On the shaft of a brushless alternator, two live heat sinks with three diodes each must turn with the rotor without touching it electrically.

- Datum: the shaft's axis. The part lies against a steel hub, 88 mm outside, with four M5 threads on a 76 mm circle. It is centred on a 62 mm shaft shoulder.
- Each heat sink is a 120° piece of a ring, from radius 63 to 93 mm; the two are opposite. M5 screws enter from the front at radius 78 mm, 50° either side of its middle.
- Diode studs stand out 6.2 mm behind each sink at radius 78 mm, at its middle and 20° either side.
- Two 4 mm² leads pass through at radius 72 mm, 102° from the middle of each sink.
- Each loaded sink weighs 90 g, centred at radius 66 mm. Overspeed is 2,250 rpm.
- Up to 120 V DC between the sinks; hot moving air.
- 400 a year.

The part has to insulate, stay stiff when hot and hold screws, so it is a disc of 6.35 mm glass-polyester laminate, cut from sheet and drilled.

Its outside is 188 mm, 1 mm beyond the sinks' rim. The 62.3 mm bore centres it on the shoulder. Between hub and sinks 19 mm of bare laminate remains, ample for 120 V.

Thread cut in laminate would wear, so the four sink screws get 8 mm holes for pressed-in metal inserts. At overspeed a sink pulls 0.09 x 236² x 0.066 = 330 N. Shared by two inserts, that presses 165 / (8 x 6.35) = 3 MPa on the laminate.

Six 7 mm holes clear the diode studs. The disc is just thicker than the studs' 6.2 mm, so none stands out behind. Two more 7 mm holes pass the leads, and four of 5.5 mm take the hub's screws.

The part in FreeCAD (millimetres):

```python
"""Rectifier carrier."""

import FreeCAD as App
import Part
from FreeCAD import Vector
from math import cos, radians, sin

HEAVY = 6.35
CLEAR = {3: 3.4, 4: 4.5, 5: 5.5, 6: 6.6, 8: 9, 10: 11, 12: 13.5}
DIODE_SEAT = 58
CARRIER_D = 188
CARRIER_SCREWS = 76
DIODE_R = 78
DIODE_ANGLES, FIN_SCREW_ANGLES, INSERT_D, FIELD_TAIL_AT = (70, 90, 110), (40, 140), 8, (72, -12)


def polar(r, angle):
    return Vector(r * cos(radians(angle)), r * sin(radians(angle)), 0)


def ring(d, count, start=0):
    return [polar(d / 2, start + 360 * k / count) for k in range(count)]


def around(spots, count, start=0):
    turns = [App.Rotation(Vector(0, 0, 1), start + 360 * k / count) for k in range(count)]
    return [turn.multVec(spot) for turn in turns for spot in spots]


def drill(shape, d, spots, start, end):
    return shape.cut([Part.makeCylinder(d / 2, end - start, spot + Vector(0, 0, start)) for spot in spots])


def diode_spots():
    return [polar(DIODE_R, a) for a in DIODE_ANGLES]


def fin_screws():
    return [polar(DIODE_R, a) for a in FIN_SCREW_ANGLES]


p = Part.makeCylinder(CARRIER_D / 2, HEAVY, Vector(0, 0, -HEAVY))
p = drill(p, DIODE_SEAT + 4.3, [Vector(0, 0, 0)], -HEAVY, 0)
p = drill(p, CLEAR[5], ring(CARRIER_SCREWS, 4), -HEAVY, 0)
p = drill(p, INSERT_D, around(fin_screws(), 2), -HEAVY, 0)
p = drill(p, 7, around([*diode_spots(), polar(*FIELD_TAIL_AT)], 2), -HEAVY, 0)

result = p
Part.show(result)
```
